Users of this chain hoist may pull its hand chain from any side. A round cover over the handwheel turns freely and must follow the pull. Your part hangs under that cover, leads out both runs of chain, and passes a slanted pull on to the cover.

Datums are the cover's axis and the chain's plane.

- Chain: 5 mm wire, links 18 mm wide; the runs hang 58.5 mm either side of the axis.
- Cover: 160 mm outside. Each side has a window, 24 to 57 degrees below the horizontal and 13.5 mm to either side of the chain's plane, which must be enclosed.
- Screw points for M5 on the cover: 31.8 mm behind the plane, at the bottom and 42 degrees to each side.
- Room: 115 mm from the axis. A fixed step starts 39.8 mm behind the plane.

The part is fitted from below once the cover is on. The pull reaches 510 N, where the hoist's overload limiter slips, so a slant of 30 degrees presses with 255 N. Workshop dust, knocks from the chain; 4,000 a year.

Two chain mouths in one moulding keep both runs at a fixed distance from the axis. A slanted chain leans on a mouth's edge and swings the cover round. Where the chain leaves, each mouth is about 28 x 26 mm, so 18 mm links pass without rubbing on a straight pull. The openings widen downward by 1 degree a side, which is also draft.

Hollow housings above the mouths close the cover's windows. Their walls are about 3.5 to 5 mm, so that they cool fairly evenly. Each housing reaches 65 degrees down from the horizontal. 62 degrees would close the window too, but the mouth would then cut into the housing's end wall and leave only 0.4 mm at its lower edge on the side of the other run. A chain slanted that way presses on this edge with up to 255 N and would chip it; 65 degrees leaves 4.8 mm there. The mouths' lower edges have a radius of 1.5 mm, so that the chain doesn't lean on a sharp corner. A band reaching out to 99 mm from the axis joins the two housings and stiffens them; it stays inside the 115 mm allowed.

Behind it a 3.5 mm strap follows the cover's 80 mm radius and takes the three screws. It ends 2 mm in front of the fixed step. Everything stops 4 mm below the axis, so the guide slides up over the cover and also comes off its mould core.

PA6-GF30 is stiff and stands the chain's knocks. Injection moulding forms this shape in one shot; the screw holes are drilled.

CAD program (FreeCAD, mm):

```python
"""Hand chain guide.

y points up and z forward along the cover's axis; the chain's plane lies at z = HAND_Z, which is 77.8.
"""

import math
import FreeCAD as App
import Part
from FreeCAD import Vector

BODY_H = 182
CAP_FRONT = 111
HAND_WIRE, HAND_PITCH = 5, 31
HAND_POCKETS = 6


def pitch_radii(wire, pitch, pockets):
    """How far the middles of the flat and of the upright links lie from a pocket wheel's axis."""
    flat, upright, turn = (pitch + wire) / 2, (pitch - wire) / 2, math.pi / pockets
    return (upright + flat * math.cos(turn)) / math.sin(turn), (flat + upright * math.cos(turn)) / math.sin(turn)


HAND_R = pitch_radii(HAND_WIRE, HAND_PITCH, HAND_POCKETS)[1]
NEEDLE_W = 12
NEEDLE_Z = 23
FLANGE_T = 6
LINING_T = 3
RATCHET_T = 4.8
DISC_Z = NEEDLE_Z + NEEDLE_W + 1
RATCHET_Z = DISC_Z + FLANGE_T + LINING_T
HUB_Z = RATCHET_Z + RATCHET_T + LINING_T
WHEEL_Z = HUB_Z + FLANGE_T + LINING_T
WHEEL_W = 32
HAND_Z = WHEEL_Z + WHEEL_W / 2
COVER_D = 160
MOUTH_W, MOUTH_L, MOUTH_R = 26, 24, 6
MOUTH_IN, MOUTH_OUT, MOUTH_BAND, MOUTH_SIDE, MOUTH_WALL = COVER_D / 2, 93, 99, 84.5, 3.5
MOUTH_BACK, MOUTH_FRONT, MOUTH_TOP, MOUTH_ARC = 56, 97, -4, 65  # the arc keeps the end walls clear of the mouths
MOUTH_EDGE = 1.5  # radius of the mouths' lower edges, on which a slanted chain leans
STRAP_BACK, STRAP_W = 40, 132
RING_SCREW = 5
RING_SCREW_Z = 46
GUIDE_SCREWS = (-42, 0, 42)

ORIGIN = Vector(0, 0, 0)
X_AXIS = Vector(1, 0, 0)
Z_AXIS = Vector(0, 0, 1)


def mouth_outline(x, y, grow):
    """Rounded rectangle across the y axis, larger by grow on every side."""
    radius = MOUTH_R + grow
    dx, dz = MOUTH_W / 2 - MOUTH_R, MOUTH_L / 2 - MOUTH_R
    corners = []
    for sx, sz, start in ((1, 1, 0), (-1, 1, 90), (-1, -1, 180), (1, -1, 270)):
        centre = Vector(x + sx * dx, y, HAND_Z + sz * dz)
        angles = [math.radians(start + a) for a in (0, 45, 90)]
        corners.append([centre + Vector(radius * math.cos(a), 0, radius * math.sin(a)) for a in angles])
    edges = []
    for i, corner in enumerate(corners):
        edges.append(Part.Arc(*corner).toShape())
        edges.append(Part.LineSegment(corner[2], corners[(i + 1) % 4][0]).toShape())
    return Part.Wire(edges)


def mouths():
    """Where the hand chain leaves downward."""
    grow = BODY_H * math.tan(math.radians(1))
    return [
        Part.makeLoft([mouth_outline(x, 0, 0), mouth_outline(x, -BODY_H, grow)], True, True)
        for x in (HAND_R, -HAND_R)
    ]


def round_cover(angles, radius):
    """Places of the screws round the turning cover, with z outward."""
    place = App.Placement(Vector(0, -radius, RING_SCREW_Z), App.Rotation(X_AXIS, 90))
    return [App.Placement(ORIGIN, App.Rotation(Z_AXIS, angle)) * place for angle in angles]


def polygon_face(points):
    return Part.Face(Part.makePolygon(points + points[:1]))


def crescent(back, front, outer, arc, side, lean=1):
    """A part of the ring that hangs under the cover, from the right side down through arc, narrowing outward and downward."""
    profile = polygon_face([
        Vector(MOUTH_IN - 2, 0, back),
        Vector(outer, 0, back + lean),
        Vector(outer, 0, front - lean),
        Vector(MOUTH_IN - 2, 0, front),
    ])
    profile.rotate(ORIGIN, Z_AXIS, -arc)
    ring = profile.revolve(ORIGIN, Z_AXIS, arc)
    limits = polygon_face([
        Vector(side, MOUTH_TOP, 0),
        Vector(-side, MOUTH_TOP, 0),
        Vector(2 - side, -110, 0),
        Vector(side - 2, -110, 0),
    ]).extrude(Vector(0, 0, CAP_FRONT))
    return ring.common(limits)


def mouth_hollows():
    hollow = crescent(MOUTH_BACK + MOUTH_WALL + 0.5, MOUTH_FRONT - MOUTH_WALL, MOUTH_OUT - MOUTH_WALL, MOUTH_ARC - 2.5, MOUTH_SIDE - MOUTH_WALL - 1.5)
    return [hollow, hollow.mirror(ORIGIN, X_AXIS)]


def mouth_edges(body):
    """The mouths' lower edges, on the outside of the housings."""
    def at_mouth(vertex):
        return abs(math.hypot(vertex.X, vertex.Y) - MOUTH_OUT) < 0.01 and abs(vertex.Z - HAND_Z) < MOUTH_L / 2 + MOUTH_WALL

    return [edge for edge in body.Edges if all(at_mouth(vertex) for vertex in edge.Vertexes)]


def hand_guide_body():
    right = crescent(MOUTH_BACK, MOUTH_FRONT, MOUTH_OUT, MOUTH_ARC, MOUTH_SIDE)
    body = right.fuse(right.mirror(ORIGIN, X_AXIS))
    body = body.fuse(crescent(MOUTH_BACK, MOUTH_BACK + MOUTH_WALL + 1, MOUTH_BAND, 180, MOUTH_SIDE)).removeSplitter()
    body = body.fuse(crescent(STRAP_BACK, MOUTH_BACK + 2, MOUTH_IN + MOUTH_WALL, 180, STRAP_W / 2, 0.3)).removeSplitter()
    body = body.cut(Part.makeCylinder(MOUTH_IN, CAP_FRONT))
    for hollow in mouth_hollows():
        body = body.cut(hollow)
    for way in mouths():
        body = body.cut(way)
    body = body.removeSplitter()
    return body.makeFillet(MOUTH_EDGE, mouth_edges(body))


guide = hand_guide_body()
screw_hole = Part.makeCylinder(RING_SCREW / 2 + 0.25, 11, Vector(0, 0, -10))
for place in round_cover(GUIDE_SCREWS, MOUTH_IN + MOUTH_WALL):
    guide = guide.cut(screw_hole.transformed(place.toMatrix()))

result = guide
Part.show(result)
```
